Design the right aileron of a survey drone that flies at up to 25 m/s.

Distances run from its inner end and from the hinge line:
- The cut-out in the wing is 372 mm long and starts 0.5 mm ahead of the hinge line.
- The wing section there is about 13 mm thick at the hinge line, which lies midway up it, and runs 46 mm aft at the inner end, 52 at the outer.
- It moves 20 degrees each way.
- Four bought hinge points sit at 15, 97, 220 and 345 mm. Each has a shank 3 mm in diameter reaching 18 mm aft, with a knuckle 5 mm wide and 3.6 mm high that reaches 3 mm aft, and slopes down 6 degrees.
- A control horn, a 2 mm plate, is bonded in from below at 85 mm. Its root reaches from 4 to 14 mm aft, and its top is 1.3 mm below the hinge line.
- Air moment about 0.09 N m; the servo can push with 67 N at 15 mm from the hinge line.
- Light weight matters; outdoor use.
- 24 a year.

A solid surface would be simple but heavy, so this one is a hollow shell with 0.9 mm walls. It is sintered in PA12 and painted. Both ends are left open for the powder, with a short 1 mm rib near each to keep the nose in shape.

It is 370 mm long, which leaves 1 mm free at each end. The nose is a blunt wedge that starts 0.5 mm behind the hinge line and slopes back at 23 degrees above and below. At full travel of 20 degrees it still clears the wing by 3 degrees.

Each hinge shank goes into a 3.2 mm socket with a lead-in, in a boss held by a web between the skins. The socket opens into the hollow, so spare epoxy doesn't push the hinge back out. The horn's slot is 2.2 mm wide in a solid block 6 mm across. The servo's push therefore enters a block tied to both skins.

CAD program (CadQuery, mm):

```python
"""Right aileron, drawn as the left one and then mirrored.

The result's origin is on the hinge line in the horn's plane, 85 mm from the inner end; x runs toward that end, y aft and z up.
WING and AILERON count x from the aircraft's middle, y from its nose and z from the floor.
"""

import math
import cadquery as cq

SLIDE = 0.2
WING = [(30, 405, 772, 0.85, 3.1), (55, 407, 773, 0.95, 3), (75, 419, 773, 0.99, 2.6), (95, 437, 770, 1, 1.65), (125, 446, 768, 1, 1.13),
        (165, 450, 768, 1, 1.02), (215, 454, 768, 1, 1), (440, 472, 768, 1, 1), (700, 497, 768, 1, 1), (950, 535, 770, 1, 1), (1150, 586, 775, 1, 1),
        (1280, 649, 781, 1, 1), (1330, 694, 784, 1, 1), (1348, 728, 785, 1, 1), (1355, 760, 785, 1, 1)]
WING_Z, WING_THICK, WING_CAMBER, WING_RISE, EDGE = 305, 0.12, 0.03, 0.03, 1.2  # trailing edge's height; shares of the chord; trailing edge's thickness
WING_WALL = 0.9


def between(rows, at):
    """The row at `at`, on curves that pass through the given rows and never overshoot them."""
    k = min(max(sum(r[0] <= at for r in rows) - 1, 0), len(rows) - 2)
    step = rows[k + 1][0] - rows[k][0]
    t = (at - rows[k][0]) / step

    def slope(j, i):
        sides = [((rows[n + 1][i] - rows[n][i]) / (rows[n + 1][0] - rows[n][0]), rows[n + 1][0] - rows[n][0]) for n in (j - 1, j) if 0 <= n < len(rows) - 1]
        (p, a), (q, b) = sides[0], sides[-1]
        return 3 * (a + b) / ((a + 2 * b) / p + (2 * a + b) / q) if p * q > 0 else 0

    return [(1 + 2 * t) * (1 - t) ** 2 * rows[k][i] + t * t * (3 - 2 * t) * rows[k + 1][i] + step * t * (1 - t) * ((1 - t) * slope(k, i) - t * slope(k + 1, i))
            for i in range(1, len(rows[0]))]


def stations(start, end, count):
    """Places from start to end."""
    return [start + (end - start) * k / (count - 1) for k in range(count)]


def foil_z(foil, y):
    """Underside and back of a four-digit aerofoil at y."""
    le, te, z, rise, camber, up, down = foil
    u = min(max((y - le) / (te - le), 0), 1)
    depth = 2.969 * math.sqrt(u) - 1.26 * u - 3.516 * u ** 2 + 2.843 * u ** 3 - 1.036 * u ** 4
    mid = z + rise * (1 - u) + camber * (1 - ((u - 0.4) / (0.4 if u < 0.4 else 0.6)) ** 2)
    return mid - down * depth - EDGE / 2 * u, mid + up * depth + EDGE / 2 * u


def foil_wire(foil, x, wall=0.0):
    """The aerofoil's outline at x, `wall` under its skin; an inner one ends where the two skins meet."""
    le, end = foil[:2]
    while wall and foil_z(foil, end)[1] - foil_z(foil, end)[0] < 2 * wall + 1:
        end -= 0.1

    def point(t):
        y = le + (end - le) * t * t
        return cq.Vector(x, y, foil_z(foil, y)[t > 0])

    points = [point(t) + (point(t + 1e-4) - point(t - 1e-4)).cross(cq.Vector(1, 0, 0)).normalized() * wall for t in stations(-1, 1, 21)]
    return cq.Wire.assembleEdges([cq.Edge.makeSpline(points, parameters=list(range(21))), cq.Edge.makeLine(points[-1], points[0])])


def wing_foil(x):
    le, te, up, down = between(WING, x)
    chord = te - le
    return le, te, WING_Z, WING_RISE * chord, WING_CAMBER * chord, up * WING_THICK * chord / 2, down * WING_THICK * chord / 2


def blade(foil_at, places, wall=0.0):
    """A smooth body along x through a wing's or tail's aerofoils."""
    return cq.Workplane(obj=cq.Solid.makeLoft([foil_wire(foil_at(x), x, wall) for x in places]))


def box(x0, x1, y0, y1, z0, z1):
    return cq.Workplane("XY", origin=(x0, y0, z0)).box(x1 - x0, y1 - y0, z1 - z0, centered=False)


RIB_T = 1.2
AILERON = (765, 1135, 722, 310.5, 850, 20, (780, 862, 985, 1110), 6)  # its ends, hinge line, horn's place, degrees each way, hinges' places and their slope aft
HINGE_D = 3
HINGE_REACH = 18
KNUCKLE = (5, 3, 3.6)
HINGE_GAP = 0.5
HORN_T = 2
HORN_ROOT = (4, 14, -1.3)


def hinge_socket(droop):
    """The socket of a surface's hinge, about the hinge line: a boss on a web, and its hole with a lead-in and a pocket for the knuckle."""
    wide, shoulder, deep = KNUCKLE
    bore, end = HINGE_D + 0.2, HINGE_REACH - 1
    boss = (
        cq.Workplane("XZ").circle(bore / 2 + 1.2).extrude(-end)
        .union(box(-RIB_T / 2, RIB_T / 2, 0, end, -12, 12))
        .union(box(-wide / 2 - 1.4, wide / 2 + 1.4, 0, shoulder + 1.2, -12, 12))
    )
    lead_in = cq.Solid.makeCone(bore / 2 + 0.3, bore / 2 - 0.2, 1, cq.Vector(0, shoulder, 0), cq.Vector(0, 1, 0))
    hole = (
        cq.Workplane("XZ").circle(bore / 2).extrude(-(HINGE_REACH + 0.5))
        .union(box(-wide / 2 - SLIDE, wide / 2 + SLIDE, -1, shoulder, -deep / 2 - SLIDE, deep / 2 + SLIDE))
        .union(cq.Workplane(obj=lead_in))
    )
    return [shape.rotate((0, 0, 0), (1, 0, 0), -droop) for shape in (boss, hole)]


def control_surface(surface, foil_at, wall):
    """A hollow surface with a bevelled nose, about its hinge line and horn; open at both ends for the powder."""
    start, end, y, z, horn, travel, hinges, droop = surface
    home = (-horn, -y, -z)
    x0, x1 = start - horn, end - horn

    def nose(back, past):
        tip, rake = HINGE_GAP + back, 11 * math.tan(math.radians(travel + 3))
        return (
            cq.Workplane("YZ", origin=(x0 - past, 0, 0))
            .polyline([(tip, 1), (tip + rake, 12), (120, 12), (120, -12), (tip + rake, -12), (tip, -1)])
            .close()
            .extrude(x1 - x0 + 2 * past)
        )

    y0, y1, top = HORN_ROOT
    boss, hole = hinge_socket(droop)

    hollow = blade(foil_at, stations(start - 3, end + 3, 6), wall).translate(home).intersect(nose(1.1, 1))
    for x in (x0 + 2, x1 - 2):
        hollow = hollow.cut(box(x - 0.5, x + 0.5, -1, 20, -12, 12))
    for x in hinges:
        hollow = hollow.cut(boss.translate((x - horn, 0, 0)))
    hollow = hollow.cut(box(-3, 3, -1, y1 + 3, -12, 12))

    part = blade(foil_at, stations(start - 2, end + 2, 6)).translate(home).intersect(nose(0, 0)).cut(hollow)
    for x in hinges:
        part = part.cut(hole.translate((x - horn, 0, 0)))
    return part.cut(box(-HORN_T / 2 - 0.1, HORN_T / 2 + 0.1, y0 - 0.1, y1 + 0.1, -12, top))


def make_left_aileron():
    return control_surface(AILERON, wing_foil, WING_WALL)


result = make_left_aileron().mirror("YZ")
```
